Distances are in mm down from the face that carries the rotor.

- Spindle of a magnetically levitated pump: 25,000 rpm, about 11 kg turning, any mounting position.
- Rotor: aluminium hub with a spigot 20.03 across and 8 long, drawn on by six M6 screws on a 36 circle.
- Upper touchdown bearing: bore 50, at 13 to 25, already in place when the shaft is lowered in.
- Magnet targets, motor magnet and sleeves: a stack 144 long from 33 down, up to 48 across. Bores are 36; the glued magnet's is 36.1.
- Lower touchdown bearings: bore 25, at 182.5 to 200.5.
- Thrust disc: bore 20, at 200.7 to 218.6, under a 0.5 shim of 20 bore. An M12 x 1.25 nut holds it.
- Floating, the shaft clears all the bearings by 0.15 a side, and the lower ones by 0.2 axially. On power loss it lands in them, dry.
- Vacuum, nitrogen purge. 1,500 a year.

The shaft normally touches nothing, but it must survive landing at speed. The upper journal then meets its bearing at 0.0249 x 2,618 = 65 m/s. So the shaft is heat-treated 42CrMo4, turned, nitrided between its threads, ground and plated.

From the rotor end down to the thread's relief, every diameter steps smaller, but for two shallow grooves. The stack is pushed on from below against one shoulder, and the finished spindle passes down through the 50 mm bearing. The seat is 36.04 mm, which gives the 36 mm bores a 0.04 mm shrink fit.

The journals are 49.7 and 24.7 mm, for 0.15 mm of play a side. A shoulder 0.2 mm above the lower pair limits the drop. Below the pair, the shim sets the disc's distance.

In a square corner, the grinding wheel would leave a radius of a few tenths of a millimetre, and hold the square-edged sleeve and shim off their shoulders by up to as much. So the seats for the stack and the disc each end in a groove 1 mm wide and 0.2 mm deep, turned before nitriding, where the wheel runs out.

The disc's groove leaves the 0.5 mm shim nothing to centre on, but the shim can slip only 0.21 mm aside. As it weighs half a gram, that moves the 11 kg spindle's centre of mass by 0.01 µm. Its 24 mm rim still clears the bearing's bore by 0.29 mm, more than the journal's 0.15 mm. A groove in the shoulder's face would keep the shim centred, but the shoulder would stop the wheel short of the seat's end.

The 56 mm head has a 20 mm socket for the rotor's spigot. Warm aluminium grows more than steel, so the joint tightens in service. The socket is 3 mm deeper than the spigot, and two 2 mm cross holes let trapped air out of that space.

CAD program (FreeCAD, mm):

```python
"""Shaft, standing on its threaded end at z = 0, with the face that carries the rotor at z = 233. The Z_ values are heights over the pump's floor, 115 below that end."""

import FreeCAD as App
import Part
from FreeCAD import Vector
from math import cos, dist, radians, sin, tan

DOWN = Vector(0, 0, -1)
THREADS = {6: (1, 5)}  # pitch, core


def polar(r, angle, z=0):
    return Vector(r * cos(radians(angle)), r * sin(radians(angle)), z)


def circle_of(n, r, z, start=0):
    return [polar(r, start + 360 * k / n, z) for k in range(n)]


def section(*corners, edge=0.4, datum=0):
    """Half section (r, z), anticlockwise. Square outside corners are broken by edge, or by a corner's third number."""
    points = []
    for a, b, c in zip(corners[-1:] + corners[:-1], corners, corners[1:] + corners[:1]):
        ways = [((p[0] - b[0]) / dist(p[:2], b[:2]), (p[1] - b[1]) / dist(p[:2], b[:2])) for p in (a, c)]
        square = b[0] > 0 and ways[0][1] * ways[1][0] - ways[0][0] * ways[1][1] > 0.99
        size = b[2] if len(b) > 2 else edge * square
        points += [(round(b[0] + size * u, 3), round(b[1] + size * v - datum, 3)) for u, v in ways[:2 if size else 1]]
    return points


def hole(place, along, d, depth, angle=140):
    r = d / 2
    tip = Part.makeCone(r, 0, r / tan(radians(angle / 2)), place + along * depth, along)
    return Part.makeCylinder(r, depth, place, along).fuse(tip)


def tapped(place, along, size, length):
    pitch, core = THREADS[size]
    return hole(place, along, core, length + 3 * pitch).fuse(Part.makeCylinder(size / 2, length, place, along))


def relieved(r, z):
    """The end of a ground seat of radius r: a groove, unbroken at its edge, up to the shoulder at z."""
    return (r, z - RELIEF_W, 0), (r - RELIEF_T, z - RELIEF_W), (r - RELIEF_T, z)


TOUCH_GAP = 0.15
FLOAT = 0.2
SHRINK = 0.02
RELIEF_W, RELIEF_T = 1, 0.2  # the grinding wheel runs out here, so that sleeve and shim reach their shoulders
SPIGOT_R = 10
SPIGOT_H = 8
SHIM = 0.5  # both shims are picked to the bearing pair's true width: one clamps the outer rings, the other sets the float
SHAFT_R = 18
CORE_H = 20
TOP_BEARING, LOW_BEARING = (25, 36, 12), (12.5, 21, 9)  # 61910 and 71905: bore radius, outer radius, width
Z_YOKE_TOP = 166
Z_CORES = (186, 280)
Z_HUB = 348
Z_PAIR_TOP = Z_YOKE_TOP - SHIM
Z_PAIR = Z_PAIR_TOP - 2 * LOW_BEARING[2]
Z_SHAFT = 115
SEAT_R = 10
SENSOR_SLEEVE_H = 14
HUB_SCREWS = (6, 18)
TOP_JOURNAL, LOW_JOURNAL = TOP_BEARING[0] - TOUCH_GAP, LOW_BEARING[0] - TOUCH_GAP
Z_SLEEVES = (Z_CORES[0] - 1 - SENSOR_SLEEVE_H, Z_CORES[1] + CORE_H + 1)
SHAFT = section(
    (0, Z_SHAFT), (6, Z_SHAFT, 1), (6, 127), (5, 127), (5, 130), (SEAT_R - 0.01, 130), *relieved(SEAT_R - 0.01, Z_PAIR - FLOAT + SHIM), (LOW_JOURNAL, Z_PAIR - FLOAT + SHIM),
    (LOW_JOURNAL, Z_PAIR_TOP + FLOAT), (15, Z_PAIR_TOP + FLOAT), (15, Z_SLEEVES[0] - 1), (SHAFT_R + SHRINK, Z_SLEEVES[0] - 1, 1),
    *relieved(SHAFT_R + SHRINK, Z_SLEEVES[1] + SENSOR_SLEEVE_H), (TOP_JOURNAL, Z_SLEEVES[1] + SENSOR_SLEEVE_H), (TOP_JOURNAL, Z_HUB - 8, 1), (28, Z_HUB - 8), (28, Z_HUB),
    (SPIGOT_R, Z_HUB, 0.8), (SPIGOT_R, Z_HUB - SPIGOT_H - 3), (0, Z_HUB - SPIGOT_H - 3), datum=Z_SHAFT)
SHAFT_HOLES = [*[tapped(p, DOWN, 6, 13) for p in circle_of(*HUB_SCREWS, Z_HUB - Z_SHAFT)],
               *[hole(Vector(0, s * TOP_JOURNAL, Z_HUB - SPIGOT_H - 1.5 - Z_SHAFT), Vector(0, -s, 0), 2, 15.5) for s in (-1, 1)]]  # they vent the spigot's seat


def revolved(points):
    outline = Part.makePolygon([Vector(r, 0, z) for r, z in points + points[:1]])
    return Part.Face(outline).revolve(Vector(0, 0, 0), Vector(0, 0, 1), 360)


piece = revolved(SHAFT)
for cutter in SHAFT_HOLES:
    piece = piece.cut(cutter)

result = piece
Part.show(result)
```
